Sliding this sleeve along a fire nozzle changes the water from fog to a straight jet. Distances run forward from the shoulder on the nozzle body where the sleeve rests when it is back.

It slides 20 mm forward on a tube of 69.9 mm that ends at 130 mm. An O-ring in the tube, at 104–108 mm, seals on the sleeve's bore and must stay covered over the whole stroke.

In front, a toothed ring screws on with an M84 × 1.5 thread from 127 to 134 mm and seats on a face at 124 mm. On top rides the actuator, 50 mm wide, from 20 to 77 mm. Its flat base is 48 mm above the axis, and two M4 screws hold it, 10 mm to each side, at 62 mm. It pushes with 200 N, 400 at most.

The sleeve meets dirty water, grit and knocks, at the tip of a barrel that a motor lifts. We make 60 nozzles a year.

The sleeve must slide wet without seizing or rusting, and it rides at the tip of a barrel that a motor lifts. I choose 6061-T6, turned from bar and anodised for a harder bore.

It is 134 mm long with a 70 mm bore, 0.1 mm over the tube. Fully forward it still has 110 mm on the tube, and the O-ring stays well inside. The mouth flares to 79 mm.

The bore's rear edge passes over the O-ring when the sleeve is pushed onto the tube, so it opens in a cone 2 mm long at 30° to the axis, 72.3 mm wide at its mouth. A plain 0.5 mm chamfer would open to 71 mm, which is just the free ring's outside (65 + 2 × 3 mm), and could nick it; the cone clears the ring by 0.65 mm all round.

Outside, it starts slim at 91 to 94 mm, so that the actuator's overhanging rear part clears it. It grows to 108 mm, where a flat milled 48 mm from the axis gives the actuator its seat. The M4 holes are 9 mm deep and stop nearly 5 mm short of the bore, so they can't leak.

The front steps out to 124 mm, which gives the toothed ring a broad face to tighten against. A relief groove behind the thread lets the ring seat fully. Sixteen flutes, 4 mm deep, are milled into this large diameter.

CAD program (CadQuery, mm):

```python
"""Pattern sleeve. z runs forward along the nozzle's axis, with the body's shoulder at z = 270; y points up, to the actuator."""

from math import radians, tan
import cadquery as cq

EDGE = 0.5  # lead-in on turned edges
CORD_LEAD = (2, 30)  # length and angle of the cone that leads the bore over the O-ring
NOZZLE_TUBE = 70
NOZZLE = (231, 270, 400)
SLEEVE_D = 124
FLUTES = 16
FLUTE_D = 14
FLUTE_PCD = 130
FLUTE_Z = 348
RING_THREAD = (84, 1.5, 397, 404)
RING_Z = (394, 426)
ACTUATOR_SEAT = 48
ACTUATOR_SCREWS = [(-10, 332), (10, 332)]
FRONT_VIEW = "XZ"  # sketch (x, z), extrude toward -y, away from the actuator

thread, _, start, end = RING_THREAD
rear = NOZZLE[1]
lead, angle = CORD_LEAD

# corners (radius, z)
profile = [
    (91 / 2 - EDGE, rear),
    (91 / 2, rear + EDGE),
    (91 / 2, rear + 14),
    (94 / 2, rear + 16),
    (94 / 2, 306),
    (104 / 2, 310),
    (108 / 2, FLUTE_Z),
    (SLEEVE_D / 2, FLUTE_Z),
    (SLEEVE_D / 2, RING_Z[0] - EDGE),
    (SLEEVE_D / 2 - EDGE, RING_Z[0]),
    (thread / 2, RING_Z[0]),
    (thread / 2, end - EDGE),
    (thread / 2 - EDGE, end),
    (79 / 2, end),
    (NOZZLE_TUBE / 2, end - 2.5),
    (NOZZLE_TUBE / 2, rear + lead),
    (NOZZLE_TUBE / 2 + lead * tan(radians(angle)), rear),
]
rounded = [(104 / 2, 310), (SLEEVE_D / 2, FLUTE_Z)]

sleeve = (
    cq.Workplane("XZ")
    .polyline(profile)
    .close()
    .revolve(360, (0, 0, 0), (0, 1, 0))
    .edges("%CIRCLE")
    .filter(lambda e: (round(e.radius(), 3), round(e.Center().z, 3)) in rounded)
    .fillet(3)
)

thread_relief = (
    cq.Workplane("XY", origin=(0, 0, RING_Z[0]))
    .circle((thread + 1) / 2)
    .circle((thread - 2.2) / 2)
    .extrude(start - RING_Z[0])
)

flutes = (
    cq.Workplane("XY", origin=(0, 0, FLUTE_Z))
    .polarArray(FLUTE_PCD / 2, 180 / FLUTES, 360, FLUTES)
    .circle(FLUTE_D / 2)
    .extrude(RING_Z[0] - FLUTE_Z)
)

seat = cq.Workplane("XY", origin=(0, ACTUATOR_SEAT + 10, 300)).box(
    70, 20, FLUTE_Z - 300, centered=(True, True, False)
)

screws = (
    cq.Workplane(FRONT_VIEW, origin=(0, ACTUATOR_SEAT, 0))
    .pushPoints(ACTUATOR_SCREWS)
    .circle(4 / 2)
    .extrude(9)
)

result = sleeve.cut(thread_relief).cut(flutes).cut(seat).cut(screws)
```
